Three posts on a gantry cutter hold up a light cable track. Between each post and the track goes this part.

Take the track's fixing screw as datum. The post is a stainless tube of 38 mm diameter; its centre is 78 mm behind the screw, and its sawn top is level with the track's top. The part is welded on the post and lies across both. The track is 40 mm wide. An M6 screw comes up from inside it and pulls with 5 kN, with a lock nut on top. A spacer sleeve, 10 mm in diameter and 35 mm long, is at hand to take that pull. Track, trolleys and hanging leads put up to 100 N on one post. Some metal dust settles here. Six hundred are needed each year.

Lying on both post and track, the arm needs a flat underside about as wide as the 38 mm post. A 40 × 40 × 2.5 mm stainless square tube gives that, welds to the stainless post without paint, and only has to be sawn and drilled.

It is 129 mm long: 25 mm ahead of the screw and 26 mm beyond the post's centre, which leaves 7 mm behind the post for the weld. The tube's 4 mm corners leave a small gap over two sides of the post, and the weld fills it.

The load is slight. 100 N at 59 mm from the post's edge is 5.9 N m, or 1.4 MPa, so the joint sets the size and strength does not. A 6.6 mm hole goes through both walls. The inside is 35 mm high, so the spacer sleeve just fits, and the screw's 5 kN does not press the walls together.

CAD program (CadQuery, mm):

```python
"""Post arm."""

import cadquery as cq

CLEAR = {3: 3.4, 4: 4.5, 5: 5.5, 6: 6.6, 8: 9, 10: 11, 12: 13.5, 16: 17.5}
POST_Y = 163
FESTOON = 40
FESTOON_Y = 85
FESTOON_WALL = 2.5


def prism(w, h, r, start, end):
    """A bar of rounded section, from start to end along the normal of XZ."""
    return (
        cq.Workplane("XZ")
        .workplane(offset=start)
        .rect(w, h)
        .extrude(end - start)
        .edges("|Y")
        .fillet(r)
    )


def box_tube(w, h, wall, r, start, end):
    bore = prism(w - 2 * wall, h - 2 * wall, r - wall, start, end)
    return prism(w, h, r, start, end).cut(bore)


arm = box_tube(FESTOON, FESTOON, FESTOON_WALL, 4, FESTOON_Y - POST_Y - 26, 25)
arm = arm.cut(cq.Workplane("XY").circle(CLEAR[6] / 2).extrude(FESTOON / 2, both=True))

result = arm
```
